One stepper motor with two shaft ends drives both belts of a gantry. On each side this part joins the motor's shaft to a long drive shaft.

Datum: motor's end face, outward.
- Motor shaft: 8 mm, with a 0.5 mm flat, ending at 21 mm.
- Drive shaft: 8 mm, 352 mm long, with the same flat, starting at 21.5 mm. Its only bearing is near the far end, 317 mm beyond this part; nothing else holds its near end.
- On one side a mounting plate fills the first 8 mm.
- Torque: 0.84 N m peak, reversing, all of it on one side if that side jams.
- Expected offset between motor and far bearing: 0.2 mm.
- Dry, clean cabinet air.
- It must allow the drive shaft to be fitted from outside, after the motor.
- 400 a year.

A flexible coupling is wrong here: the drive shaft has one bearing, so its near end would hang loose. The coupling must be rigid and act as the second support. Misalignment goes into the slender shaft, where 0.2 mm over 317 mm costs 3 × 200,000 × 201 × 0.2 / 317³ = 0.8 N.

It is a plain sleeve of 6061, 20 mm across and 24 mm long, turned and reamed to 8 mm in one pass so that both shafts share one axis. Placed from 9 to 33 mm, it clears the mounting plate by 1 mm and grips about 12 mm of each shaft.

One M3 set screw per shaft, 6 mm from each end, presses on the flat. At 3.5 mm radius the peak torque is 240 N. The wall gives 6 mm of thread, twice the screw's diameter. Both screws are on one side, so one flat position serves.

The model, in build123d:

```python
"""Coupling. Its origin lies on its inner end, 9 mm from the motor's end face; z runs outward."""

from functools import cache
from build123d import *

RIGHT = (1, 0, 0)
BACK = (0, 1, 0)
LEAD_IN = 0.5
NEMA23_SHAFT = 8
COUPLING_D = 20
COUPLING_L = 24
HANGING = (Align.CENTER, Align.CENTER, Align.MAX)
CUT = Mode.SUBTRACT


def facing(point, way, across=None):
    """A place at point whose z runs along way."""
    return Plane(point, x_dir=across or (BACK if abs(Vector(way).X) > 0.9 else RIGHT), z_dir=way).location


def holes(points, way, d, depth, lead_in=0):
    """Holes from points on a face that looks along way."""
    with Locations(*[facing(p, way) for p in points]):
        Cylinder(d / 2, depth, align=HANGING, mode=CUT)
        if lead_in:
            Cone(d / 2, d / 2 + lead_in, lead_in, align=HANGING, mode=CUT)


def turned(*profile):
    """Revolves (radius, z) corners about z."""
    with BuildSketch(Plane.XZ) as section:
        Polygon(*profile, align=None)
    revolve(section.sketch, Axis.Z)


def sleeve(outside, bore, length, edge=0.3):
    r, b = outside / 2, bore / 2
    turned((b + edge, 0), (r - edge, 0), (r, edge), (r, length - edge), (r - edge, length), (b + edge, length), (b, length - edge), (b, edge))


COUPLING_SET = COUPLING_L / 4


@cache
def make_coupling():
    with BuildPart() as coupling:
        sleeve(COUPLING_D, NEMA23_SHAFT, COUPLING_L, LEAD_IN)
        holes([(COUPLING_D / 2, 0, z) for z in (COUPLING_SET, COUPLING_L - COUPLING_SET)], RIGHT, 3, COUPLING_D / 2)
    return coupling.part


result = make_coupling()
```
